Grit that reaches the ratchet of a bicycle hub wears it out, and oil should stay in. A ring seal closes the gap between the freehub body and the shell. Positions are in mm from the inboard edge of its seat.
- Seat on the body: 33.6 diameter, 2.5 wide. The inboard edge stands at 34.4 diameter; a 40 mm flange closes the outboard side.
- Shell bore: 41 diameter up to 2.6, then flaring open.
- A fixed ring in the shell ends 0.7 inboard of the seat.
- The seal is fitted over the 34.4 edge.
- Body and shell turn against each other whenever the rider coasts, so drag must be low.
- Dirt and wash water come from the outboard side.
- Yearly need: 30,000.

Nitrile rubber stands the oil and stretches over the edge of the seat; it is compression moulded. The bore is 33.2 mm, so the seal grips its 33.6 mm seat without adhesive.

A thin lip keeps the drag down. It is 1.1 mm thick where it ends, and slopes outward from a 1.5 mm thick band toward the outboard side, so that it faces the dirt. Its running land is only 0.4 mm wide and ends at 2.0 mm, inside the straight part of the shell's bore and clear of the flange.

Stretching the ring on its seat also enlarges the lip. Rubber keeps its volume, so a moulded diameter of 41.08 mm becomes 41.4 mm once fitted. That presses it 0.2 mm per side into the 41 mm bore.

The model, in CadQuery:

```python
"""Freehub seal."""

from math import sqrt
import cadquery as cq

EDGE = 0.4  # broken edges
SEAL_BORE = 41
SEAL_W, SEAL_WALL, SEAL_STRETCH, LIP_PRESS, LIP_T, LIP_REACH, LIP_LAND = 2.5, 1.5, 0.4, 0.4, 1.1, 2, 0.4
SEAL_GROOVE_D = 33.6

SEAL_IN = (SEAL_GROOVE_D - SEAL_STRETCH) / 2
SEAL_OUT = sqrt((SEAL_BORE + LIP_PRESS) ** 2 - SEAL_GROOVE_D ** 2 + (2 * SEAL_IN) ** 2) / 2  # as moulded: rubber keeps its volume
SEAL_OUTSIDE = [(SEAL_IN + SEAL_WALL, 0), (SEAL_OUT, LIP_REACH - LIP_LAND), (SEAL_OUT, LIP_REACH),
                (SEAL_OUT - LIP_T, LIP_REACH), (SEAL_IN + SEAL_WALL, LIP_T), (SEAL_IN + SEAL_WALL, SEAL_W)]
SEAL_INSIDE = [(SEAL_IN, 0), (SEAL_IN, SEAL_W)]

result = (
    cq.Workplane("XZ")
    .polyline(SEAL_OUTSIDE + SEAL_INSIDE[::-1])
    .close()
    .revolve(360, (0, 0), (0, 1))
    .faces(">Z")
    .edges(cq.selectors.RadiusNthSelector(0))
    .fillet(EDGE)
)
```
